A drone finds its position and heading from two satellite aerials, one on each rear motor pod. Design their housing.

- Datum: the motor's axis at the pod's flat top; X outward, Z up, in mm.
- The satellite aerial is a disc 20 across and 7 thick. It must face the sky with nothing but the housing above it. Its lead leaves downward.
- A radio strip, 8 wide and 51 tall, stands on the pod at X 26 and shares the housing. It must stay below the disc.
- The pod's top is 33 wide up to X 16, then narrows to 14 at X 32.5. A clamp cap covers it inboard of X 3.
- Wires arrive from the arm tube at X 2, up to 10 high.
- Two M3 clamp screws at X -4, Y ±17 can hold ears up to 3 thick.
- Height limit 75. Rain, sun; 40,000 a year.

The disc has to sit above a 51 mm strip, so the housing is a short skirt with a round tower on it. Inside, the disc's underside is at 53.4 mm, which clears the strip by 2.4 mm. The crown closes at 62 mm.

The tower is 28.6 mm across at its foot and centred at X 17.5, wide enough for the disc above and the strip near its outer wall. Four ribs under the crown form a 20.1 mm seat. They centre the disc while it is bonded, and leave its lead free to hang down.

Walls and crown are 1.6 mm of unfilled polycarbonate, which lets radio through. The walls taper upward and the ribs narrow downward, so a straight-pull mould is enough. Only the ears and their holes have straight sides, and at 3 mm they are short enough to release. The skirt covers the pod's top and has an arch for the wires. Two 3 mm ears go under the clamp's screws.

The model, in build123d:

```python
"""Satellite dome."""

from math import radians, tan
from build123d import *

ADD, CUT = Mode.ADD, Mode.SUBTRACT
UP = (0, 0, 1)
DOWN = (0, 0, -1)
RIGHT = (1, 0, 0)
FORE = (0, 1, 0)
SIDES = (1, -1)
DRAFT = 1
GLUE = 0.1
M3_CLEAR = 3.4
POD_SCREW_XS = (-22, -4)
POD_SCREW_Y = 17
COLUMN_D = 8.4
POST_X = 3
EAR_T = 3
POST_ROWS = [(0, 3, 16.5, 32.5, 7), (17, 3.3, 15, 32.2, 6.6), (32, 4, 11.5, 31.9, 6), (40, 8, 10, 31.7, 5.6), (76, 13, 7, 31, 4.4)]
DOME_X, DOME_D, DOME_H, PATCH = 17.5, 28, 62, (20, 7)


def at(x=0, y=0, z=0, way=UP):
    """A work plane at a point, facing one of the six directions."""
    return Plane((x, y, z), x_dir=FORE if way[0] else RIGHT, z_dir=way)


def both(half):
    """A right half and its mirror image, as one anticlockwise outline."""
    return [*half, *[(-x, y) for x, y in reversed(half)]]


def along_arm(half):
    """The same for an outline that is symmetric about X."""
    return [*[(x, -y) for x, y in half], *reversed(half)]


def grid(width, length):
    return both([(width / 2, -length / 2), (width / 2, length / 2)])


def lean(height, angle=DRAFT):
    return height * tan(radians(angle))


def inset(points, by):
    """An anticlockwise outline with each side moved inward."""
    moved = []
    for before, corner, after in zip([points[-1], *points], points, [*points[1:], points[0]]):
        a, b = [Vector(p[1] - q[1], q[0] - p[0]).normalized() for p, q in ((before, corner), (corner, after))]
        shift = (a + b) * (by / (1 + a.dot(b)))
        moved.append((corner[0] + shift.X, corner[1] + shift.Y))
    return moved


def outline(plane, points, by=0, corner=0):
    with BuildSketch(plane) as sketch:
        Polygon(*inset(points, by), align=None)
        if corner:
            fillet(sketch.vertices(), max(corner - by, 0.4))
    return sketch.sketch


def pattern(planes):
    """One work plane, or a list of them for a feature that repeats."""
    return Locations(*[plane.location for plane in (planes if isinstance(planes, list) else [planes])])


def prism(planes, points, height, corner=0, draft=0, mode=ADD):
    with BuildPart() as feature:
        if draft:
            loft([outline(at(), points, 0, corner), outline(at(z=height), points, lean(height, draft), corner)], ruled=True)
        else:
            extrude(outline(at(), points, 0, corner), height, dir=UP)
    with pattern(planes):
        add(feature.part, mode=mode)


def slab(planes, width, length, height, corner=0, draft=0, mode=ADD):
    prism(planes, grid(width, length), height, corner, draft, mode)


def peg(planes, diameter, height, draft=0, mode=ADD):
    foot = (Align.CENTER, Align.CENTER, Align.MIN)
    with pattern(planes):
        if draft:
            Cone(diameter / 2, diameter / 2 - lean(height, draft), height, align=foot, mode=mode)
        else:
            Cylinder(diameter / 2, height, align=foot, mode=mode)


def bore(planes, diameter, depth, draft=0):
    peg(planes, diameter, depth, draft, CUT)


def on(plane, x=0, y=0, z=0, inward=False):
    """A work plane at a point of another one."""
    return Plane(plane.from_local_coords((x, y, z)), x_dir=plane.x_dir, z_dir=-plane.z_dir if inward else plane.z_dir)


def post_section(z, rear, half, tip, tip_half, by=0):
    return outline(at(z=z), along_arm([(rear, half), (rear + 0.44 * (tip - rear), half), (tip, tip_half)]), by, 4)


def dome_body(wall, mode=ADD):
    loft([post_section(*POST_ROWS[0], wall), post_section(POST_ROWS[1][0] - wall, *POST_ROWS[1][1:], wall)], ruled=True, mode=mode)
    with BuildPart(mode=Mode.PRIVATE) as dome:
        peg(at(DOME_X), DOME_D + 0.6 - 2 * wall, DOME_H - wall, 0.7)
        fillet(dome.edges().sort_by(Axis.Z)[-1], 3.4 - wall)
    add(dome.part, mode=mode)


def make_aerial_housing(body):
    with BuildPart() as housing:
        body(0)
        # ears under the pod's outer screws, and the arch for the wires
        for side in SIDES:
            x = POD_SCREW_XS[1]
            peg(at(x, side * POD_SCREW_Y), COLUMN_D, EAR_T)
            slab(at(x + 6, side * 14.4), 12, 4.2, EAR_T)
            bore(at(x, side * POD_SCREW_Y), M3_CLEAR, EAR_T)
        body(1.6, CUT)
        slab(at(POST_X + 1), 9, 18, 10, draft=6, mode=CUT)
    return housing.part


PATCH_Z = DOME_H - 1.6 - PATCH[1]

with BuildPart() as dome:
    add(make_aerial_housing(dome_body))
    # four ribs centre the satellite aerial, which is bonded under the crown
    slab([on(at(DOME_X, 0, PATCH_Z + PATCH[1], DOWN).rotated((0, 0, 45 + 90 * k)), (PATCH[0] + GLUE) / 2 + 1.3) for k in range(4)], 2.6, 1.3, 4, draft=DRAFT)

result = dome.part
```
